- Keeps splashes out of the joint between a motor's round shell and the conduit box screwed to its side.
- Datum: the axis of the lead hole.
- Shell: 168 mm in diameter, its axis along the joint's long side.
- Box: a recess 44 x 26 mm with 6 mm corners, centred on the lead hole. Its floor follows the shell at a distance of 1.4 mm once the metal rim round it touches.
- The box must sit firmly on that rim, so nothing may hold the contact open.
- Through it pass a rubber grommet of 18 mm, and two M5 screws 16 mm to either side along the shell.
- Only two screws press it, so it must give easily.
- Warm, damp room; 3,000 a year.

A seal that must not hold the metal apart has to be soft, so I choose closed-cell foam, not solid rubber; open cells would soak up the splashes. At 2 mm thick it is squeezed to 1.4 mm, or 30%, which takes up the unevenness of painted metal, and two M5 screws still bring the rim home.

It is cut flat and takes the curve of the shell as the box is tightened. A moulded, curved gasket would do no more.

The outline fills the 44 x 26 mm recess, which also keeps it from creeping sideways. It has an 18 mm hole for the grommet and two of 5.5 mm for the screws. The narrowest strip, 3.25 mm, lies between a screw hole and the end. It is wider than the foam is thick, so it can be handled without tearing.

The part in CadQuery (millimetres):

```python
"""Box gasket, bent to the shell but not yet squeezed.

The origin is the middle of the conduit box's back, 87 mm from the motor's axis. X runs along the shell and Z points
away from it; the axis of the lead hole is at X = -9.5.
"""

import cadquery as cq

MOTOR_D = 168
M5_CLEAR = 5.5
MOTOR_R = MOTOR_D / 2
BOX_X = -302.5
BOX_WIDTH = 75.5
BOX_BACK = 87
GASKET = 2
SADDLE_RIM = 2
LEAD_X, LEAD_HOLE, BOX_SCREW_PITCH, SADDLE = -312, 18, 32, (48, 30, 8)
LEAD_AT = LEAD_X - BOX_X
BOX_SCREW_SPOTS = [(LEAD_AT + way * BOX_SCREW_PITCH / 2, 0) for way in (-1, 1)]
BOX_GASKET = [SADDLE[0] - 2 * SADDLE_RIM, SADDLE[1] - 2 * SADDLE_RIM, SADDLE[2] - SADDLE_RIM]


def motor_barrel(radius):
    """A cylinder about the motor's axis, in the box's frame."""
    return cq.Workplane("YZ", origin=(-BOX_WIDTH, 0, -BOX_BACK)).circle(radius).extrude(2 * BOX_WIDTH)


length, width, corner = BOX_GASKET

result = (
    cq.Workplane("XY")
    .center(LEAD_AT, 0)
    .rect(length, width)
    .extrude(-10)
    .edges("|Z")
    .fillet(corner)
    .faces(">Z")
    .workplane(origin=(0, 0, 0))
    .pushPoints([(LEAD_AT, 0)])
    .hole(LEAD_HOLE)
    .pushPoints(BOX_SCREW_SPOTS)
    .hole(M5_CLEAR)
    .intersect(motor_barrel(MOTOR_R + GASKET))
    .cut(motor_barrel(MOTOR_R))
)
```
